We need a permanent pivot for the moving jaw of locking pliers. The same piece serves at two joints in each tool, so the yearly number is 100,000.

At either joint the jaw, 6.6 mm thick with a 6.2 mm hole, turns between two hardened walls. Each wall is 2 mm thick, and they stand 7 mm apart. The walls' holes will be pierced to suit your design. With the middle of the joint as datum, the outer faces are at ±5.5 mm, and there is room to 10 mm on each side.

The heavier-loaded joint takes up to 5 kN across the axis, half on each wall. The jaw must still turn freely after assembly, whatever force the riveting press applies.

Riveting squeezes whatever lies between the two heads. If that were both walls, they could close on the jaw and bind it. So the rivet has a shoulder: a 6 mm body, 9 mm long, passes through one wall and the jaw and seats on the inner face of the far wall. Only a 5 mm tail goes on through, and the press clamps that wall alone. The 7 mm gap stays open as long as the body keeps its shape.

It doesn't do so under any force. The whole press force runs through the soft body, whose 28.3 mm² yield at about 350 MPa, or 9.9 kN. Pressing the tail straight down into a 9 mm head takes at least 63.6 mm² x 500 MPa = 32 kN. The body would then shorten, swell through its play in the jaw's hole and bind the jaw. So the tail is formed by orbital riveting, which takes about a fifth of that force, 6.4 kN. The machine is limited to 8 kN: the most that it can apply puts 283 MPa in the body, which keeps its shape, and the jaw stays free.

The material is 23MnB4, cold headed and left soft so that the tail can be formed, with zinc plating. The tail is the weakest section, and half the load crosses it: 2,500 / 19.6 = 127 MPa in shear. The 6 mm body has 0.2 mm of play in the jaw's hole.

The heads are 9 mm domes, 2.25 mm high, and end 7.75 mm from the middle.

The model, in CadQuery:

```python
"""Pivot rivet."""

import math
import cadquery as cq

GAP, SHEET = 7, 2  # room between the cheeks, and both handles' walls
CHEEK_R = GAP / 2 + SHEET
DOME = 0.25
# The tail is headed by orbital riveting, at 8 kN at most: the soft body yields at 9.9 kN
BODY, TAIL, HEAD, GRIP = 6, 5, 9, 2 * CHEEK_R

top = GRIP / 2 + DOME * HEAD
half_angle = math.atan(2 * DOME)  # half the dome's arc, from the axis to the rim
dome_r = HEAD / 2 / math.sin(2 * half_angle)

half = (
    cq.Workplane("XZ")
    .moveTo(0, top)
    .threePointArc(
        (dome_r * math.sin(half_angle), top - dome_r * (1 - math.cos(half_angle))),
        (HEAD / 2, GRIP / 2),
    )
    .lineTo(TAIL / 2, GRIP / 2)
    .lineTo(TAIL / 2, 0)
    .lineTo(0, 0)
    .close()
    .revolve(360, (0, 0, 0), (0, 1, 0))
)

body = (
    cq.Workplane("XY", origin=(0, 0, SHEET - GRIP / 2))
    .circle(BODY / 2)
    .extrude(GRIP - SHEET)
)

result = half.mirror("XY", union=True).union(body)
```
